A small colour camera looks forward through the upper shell of an indoor cleaning robot. It needs a housing that holds it and finishes the hole.

Datum: the shell's outer face at the hole's middle.
- Shell: 3 mm ABS, leaning back by 3° and curved to a radius of about 433 mm in plan. The hole is 23 wide and 43 high, with 10.5 mm corners.
- Camera: 17.4 wide, 37.4 high, 19 deep, with 7.7 mm corners. Its back has two M3 threads, 12 mm above and below the middle, and a 4 mm lead in the middle. The lens is in the middle of its front.
- The camera's front stands 1 mm ahead of the datum, and the lens must be guarded from knocks and wiping cloths.
- The housing may stand out by 6 mm at most.
- Splashes and detergent; no load but the camera's 20 g.
- 200 a year.

The housing is a cup with a rim. Its back must follow a shell that leans and curves, which costs nothing extra when it is printed from PA12 powder. A mould would not pay at 200 a year.

The cup is 22 × 42 outside, so it enters the hole with 0.5 mm all round. Its 2 mm wall leaves 18 × 38 inside, 0.3 mm round the camera. The rim is 28 × 48 and laps the shell by 2.5 mm. Its back is cut to the shell's own surface with 0.2 mm left for glue, so the joint also keeps splashes out.

The rim stands 4 mm proud with a 1.5 mm chamfer. That sets the camera's face 3 mm back, out of reach of a flat cloth.

The floor of the cup lies 20 mm behind the shell's face and is 2 mm thick. Two 3.4 mm holes take the camera's screws from behind, and a 9 mm hole passes the lead.

The rim's glue alone doesn't keep splashes out: they would run through the 0.3 mm gap round the camera to the lead's hole, and on into the shell. So once the camera is screwed in, a 1 mm bead of neutral silicone round the edge of its front closes that gap. To change the camera, the bead is cut first.

The part in build123d (millimetres):

```python
"""Colour camera bezel. X points forward, Y left and Z up, from the floor under the robot's drive axle; the brief's datum lies at (279.9, 0, 493)."""

from functools import cache
from math import cos, radians, sin, tan
from build123d import *

SEAM_X = -38
HALF_W = 250
FRONT_PLAN = (SEAM_X, HALF_W, 3, 100, ((650, 9), (172, 74)), 0)
REAR_PLAN = (SEAM_X, HALF_W, 3, 30, ((420, 11), (195, 72)), 40)  # flat for the charging contacts
SLOT_Z1 = 422
BUMPER_TOP_Z = 221
BUMPER_TRAVEL = 16
BEZELS = {"Obstacle camera": (64, 70, 10, 338, 4), "Dock sensor": (96, 20, 7, 250, 4),
          "Depth camera": (104, 44, 9, 184, 4), "Colour camera": (28, 48, 13, 493, 4)}
BEZEL_DEPTH = 20
BEZEL_LAP = 3
BEZEL_WALL = 2
GLUE_LINE = 0.2
HOOD_X, HOOD_HALF_W, HOOD_DRAFT, HOOD_EDGE_R = -10, 248, 3, 7
HOOD_FRONT = ((1270, 6), (168, 74))
HOOD_REAR_LOW, HOOD_REAR_HIGH = ((900, 8), (215, 72)), ((410, 8), (180, 72))
HOOD_TOP_Z, STEP_Z, STEP_X0, STEP_X1 = 593, 553, -42, -92
LEDGE_X, LEDGE_Z, BACK_LEAN = -235, 462, 10
DECK_T = 3
UP = (0, 0, 1)
AHEAD = (1, 0, 0)
STANDING = (Align.CENTER, Align.CENTER, Align.MIN)
CLEARANCE = {3: 3.4, 4: 4.5, 5: 5.5, 6: 6.6, 10: 11}  # ISO 273 medium


def on(point, way):
    """A place whose z axis points along way."""
    return Plane(point, x_dir=AHEAD if abs(Vector(way).Z) > 0.9 else Vector(UP).cross(Vector(way)), z_dir=way).location


def rod(point, way, d, length, mode=Mode.ADD):
    with Locations(on(point, way)):
        Cylinder(d / 2, length, align=STANDING, mode=mode)


def bore(point, way, d, depth):
    rod(point, way, d, depth, Mode.SUBTRACT)


def outline(points, radius=0):
    with BuildSketch() as shape:
        area = sum(a[0] * b[1] - a[1] * b[0] for a, b in zip(points, [*points[1:], points[0]]))
        Polygon(*(points if area > 0 else points[::-1]), align=None)
        if radius:
            fillet(shape.vertices(), radius)
    return shape.sketch


def plan_arcs(plan, way):
    """The tangent arcs of a plan's left side: centre x, centre y, radius, first and last angle. way is 1 ahead and -1 astern."""
    x, y, angle, run, turns, flat = plan
    x, y, arcs = x + way * run * cos(radians(angle)), y - run * sin(radians(angle)), []
    for radius, end in (*turns, (None, 90)):
        radius = radius or (y - flat) / cos(radians(angle))
        cx, cy = x - way * radius * sin(radians(angle)), y - radius * cos(radians(angle))
        arcs.append((cx, cy, radius, angle, end))
        x, y, angle = cx + way * radius * sin(radians(end)), cy + radius * cos(radians(end)), end
    return arcs


def plan_edges(plan, way, inset):
    x, half, first, run, _, flat = plan
    edges, ends = [], []
    for side in (1, -1):
        rows = [[(cx + way * (r - inset) * sin(radians(t)), side * (cy + (r - inset) * cos(radians(t)))) for t in (a, (a + b) / 2, b)]
                for cx, cy, r, a, b in plan_arcs(plan, way)]
        edges += [Edge.make_three_point_arc(*row) for row in rows]
        if run:
            edges.append(Edge.make_line((x, side * (half - inset / cos(radians(first)))), rows[0][0]))
        ends.append(rows[-1][-1])
    return edges + ([Edge.make_line(*ends)] if flat else [])


def plan_face(front, rear, inset):
    face = Face(Wire(plan_edges(front, 1, inset) + plan_edges(rear, -1, inset)))
    return face if face.normal_at().Z > 0 else -face


def body_plan(inset):
    return plan_face(FRONT_PLAN, REAR_PLAN, inset)


def hood_plan(z, inset):
    """The upper shell's outline at height z: drafted all round, and leaning forward at the rear."""
    share = (z - SLOT_Z1) / (HOOD_TOP_Z - SLOT_Z1)
    (flank, a), corner = [(low + (high - low) * share, end) for (low, end), (high, _) in zip(HOOD_REAR_LOW, HOOD_REAR_HIGH)]
    plans = [(HOOD_X, HOOD_HALF_W, 0, 0, turns, 0) for turns in (HOOD_FRONT, ((flank - inset, a), corner))]
    return plan_face(*plans, inset + (z - SLOT_Z1) * tan(radians(HOOD_DRAFT)))


NOSE_X = body_plan(0).bounding_box().max.X


@cache
def lower_body(inset):
    with BuildPart() as body:
        extrude(body_plan(inset), SLOT_Z1, dir=UP)
    return body.part


def hood_profile(inset):
    """The upper shell from the side: deck, slope, step, the wall behind it and the ledge under the back panel."""
    wall_x = LEDGE_X + (STEP_Z - LEDGE_Z) * tan(radians(BACK_LEAN))
    corners = {(STEP_X0, HOOD_TOP_Z): 14, (STEP_X1, STEP_Z): 2 * DECK_T, (wall_x, STEP_Z): 12, (LEDGE_X, LEDGE_Z): 3}
    with BuildSketch() as profile:
        add(outline([(400, 300), (400, HOOD_TOP_Z), *corners, (-400, LEDGE_Z), (-400, 300)]))
        for corner, radius in corners.items():
            fillet(profile.vertices().sort_by_distance((*corner, 0))[0], radius)
        if inset:
            offset(amount=-inset)
    return profile.sketch


@cache
def upper_body(inset):
    with BuildPart() as body:
        loft([Pos(0, 0, z) * hood_plan(z, inset) for z in (SLOT_Z1 - 10, HOOD_TOP_Z + 5)], ruled=True)
        with BuildSketch(Plane.XZ):
            add(hood_profile(inset))
        extrude(amount=300, both=True, mode=Mode.INTERSECT)
        flanks = body.faces().filter_by(lambda f: f.bounding_box().min.Z < SLOT_Z1)
        rim = [e for e in body.edges() if sum(e in f.edges() for f in flanks) == 1]
        fillet(rim, HOOD_EDGE_R - inset)
    return body.part


def bezel_outline(name, inset):
    w, h, r, z, _ = BEZELS[name]
    with BuildSketch() as shape:
        with Locations((0, z)):
            RectangleRounded(w - 2 * inset, h - 2 * inset, r - inset)
    return shape.sketch


def sensor_nose(name):
    z = BEZELS[name][3]
    return hood_plan(z, 0).bounding_box().max.X if z > SLOT_Z1 else NOSE_X + BUMPER_TRAVEL * (z < BUMPER_TOP_Z)


def sensor_screws(name):
    w, h, _, z, _ = BEZELS[name]
    return [(s * (w / 2 - 12), z) if w > 40 else (0, z + s * (h / 2 - 12)) for s in (1, -1)]


name = "Colour camera"

*_, z, proud = BEZELS[name]
nose = sensor_nose(name)
front, back = Plane.YZ.offset(nose + proud), nose - BEZEL_DEPTH
with BuildPart() as cup:
    extrude(front * bezel_outline(name, 0), -proud - 8)
    chamfer(cup.faces().sort_by(Axis.X)[-1].edges(), 1.5)
    add(Pos(GLUE_LINE, 0) * (upper_body(0) if z > SLOT_Z1 else Pos(nose - NOSE_X, 0) * lower_body(0)), mode=Mode.SUBTRACT)
    extrude(front * bezel_outline(name, BEZEL_LAP), -proud - BEZEL_DEPTH)
    extrude(front * bezel_outline(name, BEZEL_LAP + BEZEL_WALL), BEZEL_WALL - proud - BEZEL_DEPTH, mode=Mode.SUBTRACT)  # silicone closes the gap round the camera
    for y, height in sensor_screws(name):
        bore((back, y, height), AHEAD, CLEARANCE[3], BEZEL_WALL)
    bore((back, 0, z), AHEAD, 9, BEZEL_WALL)

result = cup.part
```
